A welding positioner stands on a 12.7 mm base plate with two forward arms, and this leg stiffens the left arm, which is at least 260 mm wide. It starts at the flat front of the column, centred 86 mm left of the machine's centre line, and heads forward and 17.2 degrees outward. Its front end is closed by a separate plate leaning at 48 degrees to the floor, which must meet the base plate 1,857 mm from the column so that an anchor bolt at 1,905 mm stays free. With the heaviest work tilted forward, the floor pushes up about 25 kN at the toe. The carriage comes down to 345 mm above the floor near the column. We need 40 a year, for a shop floor with spatter and dust.

The toe load bends the leg most at the column: 25 kN × 1.86 m = 46 kN m. A tunnel open at the bottom, welded to the base plate, makes a closed box with it. At the column it stands 288 mm above the floor, under the carriage. With a 260 mm strip of base plate its section modulus there is about 460 cm³, so the stress is about 100 MPa, which mild steel carries.

The crown falls 4.6 degrees toward the toe, because the bending falls too. One 7.94 mm plate is laser-cut and bent through 180 degrees to a 76 mm outside radius. A press brake does this in narrow steps, with a tall punch that fits between the walls: they stand 136 mm apart, and the top roll of a plate roll for this length and thickness is thicker than that. The top then has no seam and sheds dust. The blank's ends are cut to curves that come out flat after bending: one against the column, the other at the slope of the closing plate. Its lower edges are cut to stand on the base plate along their whole length.

CAD program (CadQuery, mm):

```python
"""Left leg, as seen from the machine's front.

x points back to the column along the crown, y up at right angles to the crown, and z toward the machine's centre line.
The crown meets the column's front at (0, 76, 76), which is 288 above the floor.
"""

import math
import cadquery as cq

P8 = 7.94
P13 = 12.7
COL_Y = 1135
LEG_R, LEG_SPLAY, LEG_FALL, LEG_HIGH, LEG_LONG, LEG_NOSE = 76, 17.2, 4.6, 288, 1735, 48
LEG_ROOT = (86, COL_Y)


def sin(a):
    return math.sin(math.radians(a))


def cos(a):
    return math.cos(math.radians(a))


def tan(a):
    return math.tan(math.radians(a))


def polar(r, a):
    return r * cos(a), r * sin(a)


Y, Z = cq.Vector(0, 1, 0), cq.Vector(0, 0, 1)

# A plate bent to a round-topped tunnel that falls toward its slanted nose.
way, root = cq.Vector(*polar(1, LEG_SPLAY - 90)), cq.Vector(*LEG_ROOT)
along = way * cos(LEG_FALL) - Z * sin(LEG_FALL)
up = way * sin(LEG_FALL) + Z * cos(LEG_FALL)
side = along.cross(up)
frame = cq.Plane(origin=root + Z * LEG_HIGH - up * LEG_R - side * LEG_R, xDir=along, normal=side)
crown = root + way * LEG_LONG + Z * (LEG_HIGH - LEG_LONG * tan(LEG_FALL))
ends = [(root, Y, max), (crown, way * sin(LEG_NOSE) + Z * cos(LEG_NOSE), min)]


def reach(end, a, down=0):
    """How far along the leg the plate runs, at angle a round the bend or down a wall."""
    point, normal, pick = end
    return pick(
        (point - frame.toWorldCoords((0, r * sin(a) - down, LEG_R - r * cos(a)))).dot(normal) / along.dot(normal)
        for r in (LEG_R, LEG_R - P8)
    )


def sole(end, a):
    """The wall's lower corner, P13 above the floor."""

    def height(down):
        return frame.toWorldCoords((reach(end, a, down), -down, 0)).z - P13

    down = height(0) / (height(0) - height(1))
    return reach(end, a, down), -down


def wall(a, z):
    root_end, nose_end = ends
    return (
        cq.Workplane("XY", origin=(0, 0, z))
        .polyline([sole(root_end, a), sole(nose_end, a), (reach(nose_end, a), 0), (reach(root_end, a), 0)])
        .close()
        .extrude(P8)
    )


def section(a):
    """The plate's cross-section at angle a round the bend."""
    x0, x1 = (reach(end, a) for end in ends)
    corners = [(x0, LEG_R), (x1, LEG_R), (x1, LEG_R - P8), (x0, LEG_R - P8)]
    return cq.Wire.makePolygon([cq.Vector(x, r * sin(a), LEG_R - r * cos(a)) for x, r in corners], close=True)


# its ends run aslant through the bend
bend = cq.Solid.makeLoft([section(180 * k / 16) for k in range(17)])

right_leg = wall(0, 0).union(cq.Workplane(obj=bend)).union(wall(180, 2 * LEG_R - P8))

result = right_leg.mirror("YZ")
```
